Under a robotic mower's cutting disc, each blade swings on its own pivot, and owners remove that pivot to change the blade.

- Blade: 0.61 mm thick, with a 6.3 mm hole. It must stay free to turn however hard the pivot is tightened.
- Disc: a brass insert, flush with the underside, 6.4 mm across and 6 mm deep. Its M4 thread starts 1.2 mm in, behind a 4.2 mm relief.
- The blade pulls sideways with 22 N at 3,000 rpm. It also hits the odd stone.
- The blade runs 20 mm above the ground at the lowest setting. The guard's lip, at 13 mm, should remain the lowest point.
- One ordinary hand tool, used from below, in a socket that may be packed with dried grass.
- Wet all season.
- 90,000 a year, plus spares.

At 90,000 a year, a small screw with a shoulder is a cold-heading job: blows form the shank, head and socket from wire, and the thread is rolled. 304 stainless takes the forming and the wet.

The shoulder does the main work. It is 6 mm across and 1.2 long, and it bottoms on the brass insert. Tightening clamps screw to insert, and the 0.61 mm blade keeps 0.59 mm of play.

The head is 9.6 mm across, so it holds the 6.3 mm hole with 1.6 mm to spare all round. It is 2.6 high with a rounded rim, and ends 17.4 mm above the ground, over the guard's lip. Its 3 mm hexagon socket is 2 deep.

The M4 thread ends 6 mm above the shoulder, level with the insert's top. It stops one pitch short of the shoulder, where the insert's relief makes room for the run-out. The blade pulls close to the seat, about 0.9 mm away, so 22 N bends the shank with only about 5 MPa.

Friction alone can't be trusted to keep the screw from backing out as the blade swings and hits stones, and a lost screw throws a blade. So the thread comes with a dry nylon locking patch, noted in the program. It is 3 mm long and starts 1.5 mm from the tip, so that all of it grips in the insert's thread. The patch wears with each removal, so spare blades should come with new screws.

CAD program (CadQuery, mm):

```python
"""Blade screw."""

import math
import cadquery as cq

SHOULDER_D, SHOULDER_L, BLADE_HEAD, BLADE_THREAD = 6, 1.2, (9.6, 2.6), 6


def make_blade_screw():
    """Drawn head up; on the mower the head points down. z = 0 is the face of the head on which the blade lies; the M4 thread runs out one pitch short of the shoulder."""
    d, high = BLADE_HEAD
    shoulder, end, blank = -SHOULDER_L, -SHOULDER_L - BLADE_THREAD, (4 - 0.65 * 0.7) / 2
    # the thread comes with a dry nylon locking patch, 3 long, which starts 1.5 from the tip
    screw = (
        cq.Workplane("XZ")
        .moveTo(0, high)
        .lineTo(d / 2 - 0.8, high)
        .tangentArcPoint((d / 2, high - 0.8), relative=False)
        .lineTo(d / 2, 0)
        .lineTo(SHOULDER_D / 2, 0)
        .lineTo(SHOULDER_D / 2, shoulder)
        .lineTo(blank, shoulder)
        .lineTo(blank, shoulder - 0.7)
        .lineTo(2, shoulder - 0.7)
        .lineTo(2, end)
        .lineTo(0, end)
        .close()
        .revolve(360, (0, 0, 0), (0, 1, 0))
    )
    socket = (
        cq.Workplane("XY", origin=(0, 0, high))
        .polygon(6, 2 * 1.5 / math.cos(math.pi / 6))
        .extrude(-2)
    )
    return screw.cut(socket)


result = make_blade_screw()
```
